This nut closes an ER32 collet in its holder and pulls it out again. Axial positions are from the holder's face, forward positive, with a full-size shank.

- Holder: M40 x 1.5 right-hand outside thread, chamfered at 45° to its core; 8° taper.
- Collet: rim 33 mm across at 7.2; ahead of it a 30° nose cone (per side), 5.5 long; behind it a groove from 7.2 to 3.6, floor 29.2 across.
- Closing the collet by 1 mm moves the nut 4.4 mm and the collet 3.6 mm towards the holder.
- The collet goes in by hand and stays in.
- Spanner, from the front: 50 mm body, six equally spaced slots, 6 wide, 2.5 deep.
- Length: under 25 mm.
- Loads: 150 N m, giving 30 kN thrust and 41 kN outward spread; 1 kN extraction, 4 kN if dry.
- Speed 25,000 rpm, low imbalance; coolant and chips.
- 20,000 a year.

The hard part is a feature that pulls the collet yet lets its rim through by hand. A lip with a 32.8 mm opening, 1 mm off centre, does both: the 33 mm rim is squeezed by only 0.2 mm, and the deep side reaches 1.1 mm behind it. At 1.2 mm thick, the lip keeps over 0.4 mm from the collet's groove and the holder's face when the collet is fully closed. There, 4 kN would overload it: spread over about 33 mm of the lip's root and acting 1.7 mm from it, it bends the lip to about 860 MPa, against a yield of 650 MPa. So the nut's instructions call for a thin film of oil on the collet's taper at every change, which keeps the pull to 1 kN and the root to about 215 MPa.

The slots curve up to the barrel before the rear, leaving a full ring there. Two drilled spots in the lip's plane nearly cancel its 8 g mm of imbalance.

I turn it from tempered 42CrMo4 bar, with cone and thread in one chucking so they share an axis, then mill the slots and lip. Nitriding hardens it without a quench that could distort the 2.3 mm wall under the slots. The cone is lapped afterwards, and a phosphate coat cuts friction.

CAD program (FreeCAD, mm):

```python
"""Nut. Its axis is Z, with the front face on z = 0 and z rising towards the holder.

With a full-size shank, the holder's face is at z = 12.2.

For the nut's instructions: put a thin film of oil on the collet's taper at every change.
Pulling a dry collet (4 kN) overloads the lip.
"""

import FreeCAD as App
import Part
from FreeCAD import Vector
from math import cos, radians, sin, tan

BODY_D = 50
LENGTH = 22.5
FACE_D = 39.5
NOSE_ANGLE = 30  # the broad chamfer, from the front face
NOSE_Z = (BODY_D - FACE_D) / 2 * tan(radians(NOSE_ANGLE))
NOSE_BLEND = 1.8
REAR_CHAMFER = 0.4
MOUTH_D = 27.8
MOUTH_CHAMFER = 0.2
CONE_ANGLE = 30
CONE_START = 0.5
CONE_END = 4.5
CONE_D = MOUTH_D + 2 * (CONE_END - CONE_START) * tan(radians(CONE_ANGLE))
RIM_GROOVE_D = 35.6
RIM_GROOVE_W = 1.6  # the seated collet's rim has 1.1 of end play
RIM_GROOVE_R = 0.4
LIP_D = 32.8  # the collet's rim clicks through it, squeezed by 0.2
LIP_OFFSET = 1
LIP_T = 1.2  # over 0.4 clear of collet and chuck with the collet closed by 1 mm
LIP_CHAMFER = 0.2  # lead-in on both sides
LIP_FRONT = CONE_END + RIM_GROOVE_W
LIP_REAR = LIP_FRONT + LIP_T
THREAD_D = 40
THREAD_START = 13
RELIEF_D = 40.4
RELIEF_R = 1.5
ENTRY_CHAMFER = 0.2  # beyond the thread's root
SLOTS = 6
SLOT_W = 6
SLOT_DEPTH = 2.5
FLOOR_R = BODY_D / 2 - SLOT_DEPTH
RAMP_START = 7
RAMP_R = 15
RAMP_ANGLE = 36
BALANCE_D = 5
BALANCE_DEPTH = 0.95  # of the full diameter, under the barrel's crown
BALANCE_POINT = BALANCE_D / 2 / tan(radians(118 / 2))
BALANCE_Y = 4
BALANCE_Z = LIP_FRONT + LIP_T / 2

X_AXIS = Vector(1, 0, 0)
Z_AXIS = Vector(0, 0, 1)


def ramp(angle):
    """Radius and z of the centre of a slot's round end, so far up its ramp."""
    return FLOOR_R + RAMP_R * (1 - cos(radians(angle))), RAMP_START + RAMP_R * sin(radians(angle))


def make_slot():
    """The room of one spanner slot, on the +Y side."""
    w = SLOT_W / 2
    sections = []
    for r, z in map(ramp, range(0, RAMP_ANGLE + 1, 6)):
        a, b = Vector(w, r, -z), Vector(w, r, z)
        c, d = Vector(-w, r, z), Vector(-w, r, -z)
        sections.append(Part.Wire([
            Part.LineSegment(a, b).toShape(),
            Part.Arc(b, Vector(0, r, z + w), c).toShape(),
            Part.LineSegment(c, d).toShape(),
            Part.Arc(d, Vector(0, r, -z - w), a).toShape(),
        ]))
    return Part.makeLoft(sections, True, False)


def turned(points):
    """Solid of revolution about Z from (radius, z) points."""
    outline = [Vector(r, 0, z) for r, z in points]
    return Part.Face(Part.makePolygon(outline + outline[:1])).revolve(Vector(0, 0, 0), Z_AXIS, 360)


def circles(shape):
    """The circular edges of a shape."""
    return [e for e in shape.Edges if isinstance(e.Curve, Part.Circle)]


slot = make_slot()

# Barrel with its blended nose
nut = turned([(0, 0), (FACE_D / 2, 0), (BODY_D / 2, NOSE_Z), (BODY_D / 2, LENGTH), (0, LENGTH)])
nut = nut.makeFillet(NOSE_BLEND, [e for e in circles(nut) if e.CenterOfMass.z < LENGTH / 2])
nut = nut.makeChamfer(REAR_CHAMFER, [e for e in circles(nut) if e.CenterOfMass.z > LENGTH - 0.01])

# Mouth, cone and rim groove
front = turned([(0, 0), (MOUTH_D / 2 + MOUTH_CHAMFER, 0), (MOUTH_D / 2, MOUTH_CHAMFER),
                (MOUTH_D / 2, CONE_START), (CONE_D / 2, CONE_END), (RIM_GROOVE_D / 2, CONE_END),
                (RIM_GROOVE_D / 2, LIP_FRONT), (0, LIP_FRONT)])
front = front.makeFillet(RIM_GROOVE_R, [e for e in circles(front) if e.Curve.Radius > RIM_GROOVE_D / 2 - 0.01])
nut = nut.cut(front)

# Relief, thread and entry chamfer
rear = turned([(0, LIP_REAR), (RELIEF_D / 2, LIP_REAR),
               (RELIEF_D / 2, THREAD_START - (RELIEF_D - THREAD_D) / 2), (THREAD_D / 2, THREAD_START),
               (THREAD_D / 2, LENGTH - ENTRY_CHAMFER), (THREAD_D / 2 + ENTRY_CHAMFER, LENGTH),
               (0, LENGTH)])
rear = rear.makeFillet(RELIEF_R, [e for e in circles(rear) if e.CenterOfMass.z < LIP_REAR + 0.01])
nut = nut.cut(rear)

# Off-centre opening of the lip, with its lead-ins
nut = nut.cut(Part.makeCylinder(LIP_D / 2, LIP_T, Vector(LIP_OFFSET, 0, LIP_FRONT)))
nut = nut.makeChamfer(LIP_CHAMFER, [e for e in circles(nut) if abs(e.Curve.Radius - LIP_D / 2) < 0.001])

# Spanner slots
for i in range(SLOTS):
    nut = nut.cut(slot.rotated(Vector(0, 0, 0), Z_AXIS, i * 360 / SLOTS))

# Balancing spots
for y in (-BALANCE_Y, BALANCE_Y):
    spot = Part.makeCylinder(BALANCE_D / 2, BALANCE_DEPTH, Vector(-BODY_D / 2, y, BALANCE_Z), X_AXIS)
    point = Part.makeCone(BALANCE_D / 2, 0, BALANCE_POINT,
                          Vector(BALANCE_DEPTH - BODY_D / 2, y, BALANCE_Z), X_AXIS)
    nut = nut.cut(spot.fuse(point))

result = nut
Part.show(result)
```
